- Holds two ring-shaped electromagnets apart, so that a steel disc can spin between them at 48,000 rpm.
- Datum: the lower magnet's pole plane, and the shaft's axis. Both magnets are 74 mm across; their outer poles begin at 50 mm.
- The disc is 56 mm across and 5 thick. It needs 0.4 mm of air on each face. When the shaft lands, the disc moves up to 0.21 mm sideways.
- Four M4 screws at 0, 90, 180 and 270° run through the whole stack and clamp it with about 2 kN each. Two 3 mm dowels at 135 and 315° align it. All are on a 66 mm circle.
- A speed pick-up, 2.9 mm across and 10 long, looks at the disc's rim from 0.5 mm away, at 67.5° and 2.9 mm above datum.
- Surroundings: a 90 mm bore, shared with cables; purged vacuum, up to 120 °C.
- Quantity: 1,000 a year.

Height is the size that matters: 5 + 2 × 0.4 = 5.8 mm. The ring is turned from tube and both faces are then ground. The screws load it with 8,000 N on about 1,550 mm², or 5 MPa, which shortens it by less than 0.001 mm.

The material is 304 stainless because it is practically non-magnetic. A magnetic ring this close to the disc's rim would draw flux out sideways, where it gives no pull along the axis.

The bore is 57 mm. That leaves 0.5 mm round the disc, or 0.29 when it has landed. It also puts the bore at the radius where the pick-up's tip belongs, so the tip is simply set flush. The pick-up's hole is 3 mm, with room for adhesive, and leaves 1.4 mm of metal above and below.

The dowel holes are 3.02 mm and do the centring; the screw holes, at 4.5 mm, only clear their screws.

The model, in build123d:

```python
"""Gap ring. The speed pick-up is set flush with its bore."""

from collections import namedtuple
from math import cos, radians, sin
from build123d import *

FLAT, PORT_Z = 82, 37
Bolts = namedtuple("Bolts", "m r n start")
CUP_BOLTS = Bolts(4, 33, 4, 0)
DOWELS = Bolts(3, CUP_BOLTS.r, 2, 135)
CLEARANCE = {3: 3.4, 4: 4.5, 5: 5.5, 6: 6.6}
SKIRT_D = 74
DISC_D = 56
DISC_T = 5
AXIAL_GAP = 0.4
GAP_RING_H = DISC_T + 2 * AXIAL_GAP
DOWEL_PLAY = 0.02
SENSOR_GAP = 0.5
PROBE_HOLE = 3
PICKUP_AT = 67.5
UP = (Align.CENTER, Align.CENTER, Align.MIN)


def polar(r, angle, z=0):
    return r * cos(radians(angle)), r * sin(radians(angle)), z


def circle_of(bolts, z=0):
    return [polar(bolts.r, bolts.start + 360 / bolts.n * i, z) for i in range(bolts.n)]


def facing(angle, r=FLAT, z=PORT_Z):
    """An upright plane that looks away from the pump's axis."""
    return Plane(polar(r, angle, z), x_dir=polar(1, angle + 90), z_dir=polar(1, angle))


def make_ring(bore, outside, height, edge=0):
    with BuildPart() as p:
        Cylinder(outside / 2, height, align=UP)
        Hole(bore / 2)
        if edge:
            chamfer(p.edges().filter_by(GeomType.CIRCLE), edge)
    return p.part


def make_bolted_ring(bore, outside, height, bolts):
    with BuildPart() as p:
        add(make_ring(bore, outside, height, 0.3))
        with Locations(circle_of(bolts)):
            Hole(CLEARANCE[bolts.m] / 2)
    return p.part


with BuildPart() as p:
    add(make_bolted_ring(DISC_D + 2 * SENSOR_GAP, SKIRT_D, GAP_RING_H, CUP_BOLTS))
    with Locations(circle_of(DOWELS)):
        Hole((DOWELS.m + DOWEL_PLAY) / 2)
    with Locations(facing(PICKUP_AT, 0, GAP_RING_H / 2)):
        Cylinder(PROBE_HOLE / 2, SKIRT_D, align=UP, mode=Mode.SUBTRACT)

result = p.part
```
